- Job: close one face of a hollow, oil-filled wing at a transformer tank's corner. We need 1,200 a year.
- Datum: the outer face of the tank's side wall, and that wall's lower edge. The wall is 1.5 mm steel, 1,000 mm high, and meets the plate's inner long edge.
- Frame: flat steel flanges in one plane, with the plate on their outside. The upright's flange runs from 318.5 to 358.5 mm out. The arms' flanges run from −15 to 25 mm and from 975 to 1,015 mm up.
- Backing: an upright bar is welded to the plate's oil side and to both arms, from 29.5 to 37.5 mm out.
- Keep clear: two 8 mm tie rods end on the upright's flange, centred 352 mm out. A cooling fin stands 39.5 mm from the flanges' plane, and air must rise between.
- Load: 40 kPa from inside, with a factor of 1.5 against yield. Outdoors.

Oil pushes this plate away from its frame, so the weld along its outer edge holds it there, not the flange beneath. The free span therefore runs from the backing bar to that edge: 338.5 − 37.5 = 301 mm. As a strip held at both sides but free to turn at one, 5 mm plate has 0.75 × 0.04 × 301² / 5² = 109 MPa. S235 allows 157, and 4 mm plate would have 170.

The width of 338.5 mm laps the upright's flange by 20 mm. It leaves 9.5 mm to the tie rods, where the weld can run. The height of 1,000 mm matches the side wall and laps each arm by 25 mm, with 15 mm of flange left bare for the weld.

A flat plate leaves 34.5 mm of air to the next fin. It is laser cut from S235. A plain rectangle, it fits all four corners either way round.

The model, in OpenSCAD:

```openscad
// Wing plate, lying flat. x runs out from the side wall's outer face;
// y runs up the wall, with 0 at mid-height, 500 mm above the wall's lower edge.

$fn = 96;

DEBURR = 0.3;  // all edges are dressed with a flap disc
SHEET = 1.5;
FIN_H = 1000;
WING_L = 360;
WING_SEAM = 20;
WING_PLATE_T = 5;
WING_PLATE_W = WING_L - WING_SEAM - SHEET;

// centred box with all edges chamfered by c
module chamfered_box(size, c) {
    hull() {
        cube([size.x, size.y - 2 * c, size.z - 2 * c], center = true);
        cube([size.x - 2 * c, size.y, size.z - 2 * c], center = true);
        cube([size.x - 2 * c, size.y - 2 * c, size.z], center = true);
    }
}

module plate() {
    translate([WING_PLATE_W / 2, 0, 0])
        chamfered_box([WING_PLATE_W, FIN_H, WING_PLATE_T], DEBURR);
}

plate();
```
